- Closes a round service opening in a pressurised robot casting, in a booth full of solvent mist.
- Datum: centre of the opening, on the casting's machined face.
- The opening is 128 mm in diameter. Six M5 threads lie on a 150 mm circle, the first at 30°.
- Two places use it. In one, the face lies at the bottom of a recess 168 mm across and 9.5 mm deep, and nothing may stand out of it, screw heads (5 mm high) included. In the other, the flat face is about 180 mm across.
- Inside pressure: 0.04 MPa held, 0.05 MPa at most.
- The seal's squeeze must not depend on how hard a fitter tightens the screws.
- 800 a year.

The seal must not depend on tightening, so the cover closes metal to metal and a groove sets the squeeze. A 2 mm O-ring lies in a groove 1.55 mm deep, which compresses it by 0.45 mm, or 22%. The groove's mean diameter is 136 mm, between the 128 mm opening and the screws.

The disc is 164 mm across, which drops into the 168 mm recess. It is laser-cut from 6.35 mm 5052-H32 sheet, then drilled, counterbored and grooved on the mill. The counterbores leave 4 mm under each head, so a 5 mm head ends 9 mm above the face, inside the 9.5 mm recess.

Pressure does not decide the thickness: 0.05 MPa over the 136 mm seal circle pushes with 726 N, or 121 N a screw. The outside is painted.

The part in CadQuery (millimetres):

```python
"""Round cover. Closes metal to metal, so that its groove sets the O-ring's squeeze"""

import cadquery as cq

CLEAR = {3: 3.4, 4: 4.5, 5: 5.5, 6: 6.6, 8: 9, 10: 11, 16: 18}
SPOT = {3: 6.2, 4: 7.6, 5: 9.5, 6: 11.5, 8: 14.5}
RING_GROOVE = {1.5: (2.1, 1.15), 2: (2.7, 1.55)}  # width and depth for an O-ring's cord
ROUND_COVER_D = 164
ROUND_COVER_T = 6.35
ROUND_GRIP = 4
ROUND_RING_D = 136

width, depth = RING_GROOVE[2]

cover = (
    cq.Workplane("XY")
    .circle(ROUND_COVER_D / 2)
    .extrude(ROUND_COVER_T)
    .faces(">Z")
    .workplane()
    .polarArray(150 / 2, 30, 360, 6)
    .cboreHole(CLEAR[5], SPOT[5], ROUND_COVER_T - ROUND_GRIP)
    .faces("<Z")
    .workplane(origin=(0, 0, 0))
    .circle((ROUND_RING_D + width) / 2)
    .circle((ROUND_RING_D - width) / 2)
    .cutBlind(-depth)
)

result = cover
```
